Two proximity switches report the end positions of a tilting stage, and each needs a holder on the chamber door. Radii are from the tilt axis, heights from the door's outer face, in mm.
- Switch: M12 thread, about 50 long, parallel to the axis at radius 92, held by two nuts 17 across flats. Its sensing end stands at height 134.5, 1.5 short of a passing screw head. Its cable leaves toward the door.
- Door: two M4 threads at radius 122, 7 to either side of the switch's radial line.
- Bearing housing in between: a flange of radius 100 up to height 16, with screw heads up to 24, then a barrel of radius 75 up to 134.
- The switch weighs 30 g.
- 20 a year.

The switch has to hang over the housing's flange, but the screws can only reach the door outside it. A Z-shaped bracket bridges the two: foot outward on the door, an upright, and a tab that reaches back in.

It is 304 sheet, 2 mm thick and 28 mm wide, laser-cut and bent twice. That needs no tool of its own for 20 a year, and no paint. With only 30 g to hold, 2 mm is ample.

The upright starts at radius 108, 8 mm outside the flange. The tab ends at radius 80, 5 mm from the barrel. Its upper face is at height 111, which grips the switch near its middle and leaves 69 mm between it and the flange for the cable to turn. The nuts set the sensing gap.

The holes are 4.5 mm for M4 and 12.3 mm for M12.

The model, in CadQuery:

```python
"""Tilt sensor bracket."""

import cadquery as cq

CLEAR = {3: 3.4, 4: 4.5, 5: 5.5, 6: 6.6, 8: 9, 10: 11, 12: 14, 20: 22}
SENSOR_REACH = 25
TILT_SENSOR_R = 92
TILT_SENSOR_SCREWS = ((122, -7), (122, 7))
WORM_Z = 156
WHEEL_W = 28
TILT_SENSOR_Z = WORM_Z - WHEEL_W / 2 - 6 - SENSOR_REACH

t = 2
near = [(TILT_SENSOR_R - 12, TILT_SENSOR_Z - t), (108, TILT_SENSOR_Z - t), (108, 0), (131, 0)]
far = [(TILT_SENSOR_R - 12, TILT_SENSOR_Z), (108 + t, TILT_SENSOR_Z), (108 + t, t), (131, t)]


def corners(*points):
    """Selector of the bend edges through two corners (x, z)."""
    first, second = [cq.selectors.NearestToPointSelector((x, 0, z)) for x, z in points]
    return first + second


part = (
    cq.Workplane("XZ")
    .polyline(near + far[::-1])
    .close()
    .extrude(14, both=True)
    .edges(corners(near[1], far[2]))
    .fillet(t)
    .edges(corners(far[1], near[2]))
    .fillet(2 * t)
)
part = part.faces(">Z").workplane(origin=(TILT_SENSOR_R, 0, TILT_SENSOR_Z)).hole(12.3)
part = (
    part.copyWorkplane(cq.Workplane("XY", origin=(0, 0, t)))
    .pushPoints(TILT_SENSOR_SCREWS)
    .hole(CLEAR[4])
)

result = part
```
